Twelve thin, greased leads come out of a steel pivot in a robot's shoulder and turn up along the arm. They flex each time the shoulder moves. We need a guide that keeps them off the pivot's edge and its screw heads.

The pivot's outer face is the datum. Its bore is 82 mm with a 1 mm chamfer, and its outside is 106 mm. Six M4 cap screws, heads 7 mm across and 4 high, stand on a 98 mm circle, at 30° and every 60° from there. Two free M4 threads lie on the same circle at 0° and 180°. The leads cross about 8 mm above the face. Inside the bore they need a clear radius of 39.5 mm.

The space is dry and closed, but warm. We need 3,000 a year.

The leads rub here for the robot's whole life, so the guide should be slippery and have no sharp edge. Acetal gives the first, and moulding gives a smooth round at 3,000 a year.

It is a ring 7 mm high, from an 81 mm bore to 106 mm outside. The bore stands 0.5 mm inside the pivot's, so the leads cannot touch steel at the rim. The inner top edge is rounded to 3 mm. A 5 mm round would run 1.7 mm into the rims of the screw notches, and leave an edge there.

Underneath it is cored to 2 mm walls, open at the outer edge. The roof's underside, at 5 mm, clears the 4 mm screw heads. Two feet stand over the free threads, with screw seats 2.7 mm high, so a low button head stays below the top. The notches above these seats cut through the top face, 7 mm above the pivot, where a straying lead would chafe on a square rim. Their rims are therefore rounded to 1 mm, like the outer top edge. The outer rim leans 5°, where the mould's halves shut on each other. Each foot has a small flat for the gate.

The model, in build123d:

```python
"""Shoulder cable guide."""

import math
from collections import namedtuple
from build123d import *

DRAFT = 2
PITCH = {3: 0.5, 4: 0.7, 5: 0.8, 6: 1, 8: 1.25}
CLEARANCE = {3: 3.4, 4: 4.5, 5: 5.5, 6: 6.6, 8: 9, 10: 11}
DRILL_POINT = 140
Holes = namedtuple("Holes", "plane points d depth kind through point", defaults=("drill", False, DRILL_POINT))


def top(z, x=0):
    return Plane((x, 0, z), (1, 0, 0), (0, 0, 1))


def under(z):
    return Plane((0, 0, z), (1, 0, 0), (0, 0, -1))


def polar(r, angle):
    return r * math.cos(math.radians(angle)), r * math.sin(math.radians(angle))


def bolt_circle(d, count, start=0):
    return [polar(d / 2, start + 360 * k / count) for k in range(count)]


def flipped(points):
    """Points or outline circles, mirrored about their first axis."""
    return [(p[0], -p[1], *p[2:]) for p in reversed(points)]


Ring = namedtuple("Ring", "bore d width")
SHOULDER_BEARING = Ring(90, 115, 13)
COVER_SEAT = 3.2
COVER_NOTCH = 8.4
STUB_FLANGE = 4
STUB_WALL = 4
GUIDE_HEIGHT, GUIDE_ROUND, GUIDE_WALL, GUIDE_SEAT, GUIDE_BOSS, GUIDE_NECK = 7, 3, 2, 2.7, 11.6, 5  # the acetal rings that keep the harness off the stubs' edges and screws
GUIDE_LEAN = 5  # degrees, of their rims: the mould's halves shut on each other along this cone
GATE_LAND = (3, 1.2)  # an upright flat on each foot, where the gate is cut flush: wide, high


def tangents(circles, inset=0):
    """For each circle of an anticlockwise outline: where the outline meets it, the middle of its arc, where it leaves, and its radius."""
    circles = [(u, v, r - inset) for u, v, r in circles]
    normals = []
    for (u, v, r), (u2, v2, r2) in zip(circles, circles[1:] + circles[:1]):
        normals.append(math.atan2(v2 - v, u2 - u) - math.acos((r - r2) / math.hypot(u2 - u, v2 - v)))
    arcs = []
    for k, (u, v, r) in enumerate(circles):
        start = normals[k - 1]
        turn = (normals[k] - start) % math.tau if r > 0 else -((start - normals[k]) % math.tau)
        arcs.append((*((u + r * math.cos(start + turn * f), v + r * math.sin(start + turn * f)) for f in (0, 0.5, 1)), r))
    return arcs


def outline(circles, plane=Plane.XY, inset=0):
    arcs = tangents(circles, inset)
    with BuildSketch() as sketch:
        with BuildLine():
            for arc, following in zip(arcs, arcs[1:] + arcs[:1]):
                ThreePointArc(*arc[:3])
                Line(arc[2], following[0])
        make_face()
    return plane * sketch.face()


def chamfered(corners):
    """The points of a turned section from its corners (radius, z) or (radius, z, chamfer)."""
    points = []
    for k, (r, z, *size) in enumerate(corners):
        for other in (corners[k - 1], corners[(k + 1) % len(corners)]) if size else ():
            share = size[0] / math.hypot(other[0] - r, other[1] - z)
            points.append((r + (other[0] - r) * share, z + (other[1] - z) * share))
        if not size:
            points.append((r, z))
    return points


def half_section(corners, plane=Plane.XY):
    """Half the section of a round piece whose axis is the plane's normal."""
    with BuildSketch() as sketch:
        with BuildLine():
            Polyline(*chamfered(corners), close=True)
        make_face()
    return plane * (Plane.XZ * sketch.face())


def pilot_hole(holes):
    """Diameter and full depth of the drill that starts these holes."""
    if holes.kind == "tap":
        return round(holes.d - PITCH[holes.d], 1), holes.depth + 2 * PITCH[holes.d]
    return (round(holes.d - 0.2, 1), holes.depth + 1) if holes.kind == "ream" else (holes.d, holes.depth)


def drill(*patterns):
    """Cuts patterns of holes in the part being built."""
    cutters = []
    for holes in patterns:
        d, depth = pilot_hole(holes)
        corners = [(0, 0), (holes.d / 2, 0), (holes.d / 2, -holes.depth)]
        if holes.through or holes.kind == "counterbore":
            corners += [(0, -holes.depth)]
        else:
            corners += [(d / 2, -holes.depth), (d / 2, -depth)] * (d < holes.d) + [(0, -depth - d / 2 / math.tan(math.radians(holes.point / 2)))]
        cutter = Solid.revolve(half_section(corners), 360, Axis.Z)
        cutters += [holes.plane * Pos(*point) * cutter for point in holes.points]
    add(cutters, mode=Mode.SUBTRACT)


def cover_holes(screws, seat=COVER_SEAT):
    return Holes(under(0), flipped(screws), CLEARANCE[4], seat, through=True)


def stub_holes(bearing):
    """The bolt circle, and two threads that jack the stub out. In service they hold the cable guide."""
    return (Holes(top(STUB_FLANGE), bolt_circle(bearing.bore + 8, 6, 30), CLEARANCE[4], STUB_FLANGE, through=True),
            Holes(top(STUB_FLANGE), bolt_circle(bearing.bore + 8, 2), 4, STUB_FLANGE, "tap", True))


def guide_section(inner, outer, height, radius):
    """A ring with draft, rounded toward its bore."""
    with BuildSketch() as sketch:
        Polygon((inner, 0), (outer, 0), (outer - height * math.tan(math.radians(GUIDE_LEAN)), height), (inner + 0.15, height), align=None)
        corners = sketch.vertices().group_by(Axis.Y)[-1].sort_by(Axis.X)
        fillet(corners[0], radius)
        fillet(sketch.vertices().sort_by_distance(corners[1])[0], GUIDE_WALL / 2)
    return Plane.XZ * sketch.face()


def guide_shell(bearing):
    """The outside of a cable guide, and the hollow under it for the stub's screws."""
    inner, outer, feet = bearing.bore / 2 - STUB_WALL - 0.5, bearing.bore / 2 + 8, stub_holes(bearing)[1].points
    with BuildPart() as notches:
        extrude([outline([(u, 0, COVER_NOTCH / 2), (1.2 * u, 0, COVER_NOTCH / 2)], top(GUIDE_SEAT)) for u, _ in feet], GUIDE_HEIGHT, taper=-DRAFT)
        # A slab just clear of the ring's top; the fillets under it round the notches' rims
        extrude(top(GUIDE_HEIGHT + 0.01) * Face.make_rect(3 * outer, 2 * outer), GUIDE_HEIGHT)
        mouths = notches.faces().filter_by(Axis.Z).sort_by(Axis.Z)[-2].inner_wires()
        fillet([edge for mouth in mouths for edge in mouth.edges()], GUIDE_WALL / 2)
    with BuildPart() as outside:
        revolve(guide_section(inner, outer, GUIDE_HEIGHT, GUIDE_ROUND), Axis.Z)
        add(notches.part, mode=Mode.SUBTRACT)
        with PolarLocations(outer, 2):
            Box(1, *GATE_LAND, align=(Align.MAX, Align.CENTER, Align.MIN))
        drill(cover_holes(feet, GUIDE_SEAT))
    with BuildPart() as hollow:
        revolve(guide_section(inner + GUIDE_WALL, outer + 5, GUIDE_HEIGHT - GUIDE_WALL, GUIDE_ROUND - GUIDE_WALL), Axis.Z)
        extrude([outline([(u, 0, GUIDE_BOSS / 2), (1.3 * u, 0, GUIDE_BOSS / 2)]) for u, _ in feet], GUIDE_HEIGHT, taper=-DRAFT, mode=Mode.SUBTRACT)
        extrude(Face.make_rect(2 * outer, GUIDE_NECK), GUIDE_HEIGHT, taper=-DRAFT, mode=Mode.SUBTRACT)
        add(outside.part, mode=Mode.INTERSECT)
    return outside.part, hollow.part


bearing = SHOULDER_BEARING

outside, hollow = guide_shell(bearing)
with BuildPart() as guide:
    add(outside)
    add(hollow, mode=Mode.SUBTRACT)

result = guide.part
```
